Three posts carry the higher runway of a cutting table, and you are designing that post. Datum is the top of its steel foot plate. The runway, a 90 mm square tube, rests on the post with its underside at 835. On the outer side, cross members 90 wide join the post, centred at heights of 70, 360 and 611, and an 8 mm shelf has its underside at 656. All of these are steel and become one frame, which is painted.

The worst load is 3 kN downward with the truck overhead. When the bridge brakes or reverses at the motor's peak, each post also gets 900 N along the runway, acting at 945. The post should hardly sway, as this shows in the cut. Quantity: 90 a year.

Sway matters more than strength here. I take 90 x 90 x 5 hollow section in S235. It is as wide as the runway and the cross members, so all the faces lie flush for welding.

The push gives 900 x 0.945 = 850 N m at the foot. With a modulus of about 43,000 mm³ that is 20 MPa. Treated as a cantilever of 835, the top moves by 900 x 835³ / (3 x 210,000 x 1,950,000) = 0.4 mm, and the load's height above the post adds 0.1. The runway welded on top holds it stiffer than that.

The tube is sawn square to 835. The top weld has to fill the gap under the runway's rounded edges. Foot plate and runway then close both ends, so a 4.5 mm hole, 30 above the foot, lets hot air out while the last seam is welded.

The model, in OpenSCAD:

```openscad
// Left post.

$fn = 96;

RUNWAY = [90, 90, 6];
POST = [90, 90, 5];
LEFT_TOP = 990;
FOOT_T = 20;
FOOT_Z = 45;
POST_Z = FOOT_Z + FOOT_T;
eps = 0.01;

module rounded_rectangle(w, h, r) {
    offset(r = r)
        square([w - 2 * r, h - 2 * r], center = true);
}

// Hollow section to EN 10219, outside corners twice the wall.
module box_tube(section, length) {
    w = section[0];
    h = section[1];
    wall = section[2];
    linear_extrude(height = length)
        difference() {
            rounded_rectangle(w, h, 2 * wall);
            rounded_rectangle(w - 2 * wall, h - 2 * wall, wall);
        }
}

section = POST;
length = LEFT_TOP - RUNWAY[1] - POST_Z;

difference() {
    box_tube(section, length);

    // lets the air out in welding
    translate([0, section[1] / 2 + eps, 30])
        rotate([90, 0, 0])
            cylinder(d = 4.5, h = section[2] + 2 * eps);
}
```
